When our spraying drone is folded for the road, two rotor blades lie loose alongside each hanging arm tube. Something must keep them from flapping and striking the tube. The operator fits it and pulls it off by hand, in gloves.

The tube is 40 mm across. Take its axis as zero. Between 148 and 168 mm from the fold hinge, the overlapping blades lie 71 to 79 mm off that axis. Together they are about 64 mm wide at the hinge end of that stretch and 69 mm at the other, centred over the tube. Their edges are thin and mustn't be nicked. Each blade weighs 0.11 kg; allow 5 g on rough tracks, so 11 N for the pair. It sees sun, dust and spray residue. Six per aircraft, 1,800 a year.

Soft foam can't mark the blades, and it springs over the tube without a clip. The sheet is closed-cell EPDM foam, which stands sun and wet: common open-cell foam would soak up spray and crumble in the sun. The holder is cut flat from 20 mm sheet, so the whole job is done by its outline.

The tube sits in a 37 mm hole, squeezed 1.5 mm a side. The throat below is 35 mm wide and flares toward its mouth, so the 40 mm tube pushes in and then stays. Some 25 mm of foam on each side forms the jaws.

The blades go through a slot 71 mm long and 15 mm wide, centred 75 mm from the tube's axis. Its round ends lie within 1 mm of the blades' outer edges at the wider end, and hold them sideways. About 3.5 mm above and below lets the holder slide on over the tips. At least 20 mm of foam remains beyond the slot's ends. A second slot, 60 x 24 mm, lies between blades and tube.

CAD program (FreeCAD, mm):

```python
"""Blade holder. x across the arm, y from the tube's axis toward the blades."""

import math

import FreeCAD as App
import Part
from FreeCAD import Vector

HOLDER_T = 20  # sheet of closed-cell EPDM foam
HOLDER_THROAT = 35
HOLDER_GRIP = 37
HOLDER_PLAN = [(35, -40, 4), (48, 20, 30), (60, 90, 10), (37, 113, 10)]
HOLDER_SLOTS = [(75, 71, 15), (47, 60, 24)]  # height over the tube's axis, length, width; the first grips the blades' edges


def outline(corners):
    """A polygon; a third number at a corner is its radius."""
    points = [Vector(corner[0], corner[1], 0) for corner in corners]
    bends = []
    for i, corner in enumerate(corners):
        p = points[i]
        if len(corner) > 2:
            r = corner[2]
            a = (points[i - 1] - p).normalize()
            b = (points[(i + 1) % len(points)] - p).normalize()
            half_angle = a.getAngle(b) / 2
            setback = r / math.tan(half_angle)
            middle = p + (a + b).normalize() * (r / math.sin(half_angle) - r)
            bends.append((p + a * setback, middle, p + b * setback))
        else:
            bends.append((p, p, p))
    edges = []
    for i, (start, middle, end) in enumerate(bends):
        edges.append(Part.LineSegment(bends[i - 1][2], start).toShape())
        if len(corners[i]) > 2:
            edges.append(Part.Arc(start, middle, end).toShape())
    return Part.Face(Part.Wire(edges))


def both_sides(half):
    return [*half, *[(-x, *rest) for x, *rest in reversed(half) if x]]


def slot(y, length, width):
    r = width / 2
    x = length / 2 - r
    return Part.Face(Part.Wire([
        Part.LineSegment(Vector(-x, y - r, 0), Vector(x, y - r, 0)).toShape(),
        Part.Arc(Vector(x, y - r, 0), Vector(x + r, y, 0), Vector(x, y + r, 0)).toShape(),
        Part.LineSegment(Vector(x, y + r, 0), Vector(-x, y + r, 0)).toShape(),
        Part.Arc(Vector(-x, y + r, 0), Vector(-x - r, y, 0), Vector(-x, y - r, 0)).toShape(),
    ]))


up = Vector(0, 0, HOLDER_T)
holder = outline(both_sides(HOLDER_PLAN)).extrude(up)
grip = Part.makeCylinder(HOLDER_GRIP / 2, HOLDER_T)  # squeezes the tube
grip.rotate(Vector(0, 0, 0), Vector(0, 0, 1), -90)  # seam in the throat
holder = holder.cut(grip)
throat = outline(both_sides([(HOLDER_THROAT / 2 + 6, -44), (HOLDER_THROAT / 2, -22), (HOLDER_THROAT / 2, 0)]))
holder = holder.cut(throat.extrude(up))
for y, length, width in HOLDER_SLOTS:
    holder = holder.cut(slot(y, length, width).extrude(up))

result = holder.removeSplitter()
Part.show(result)
```
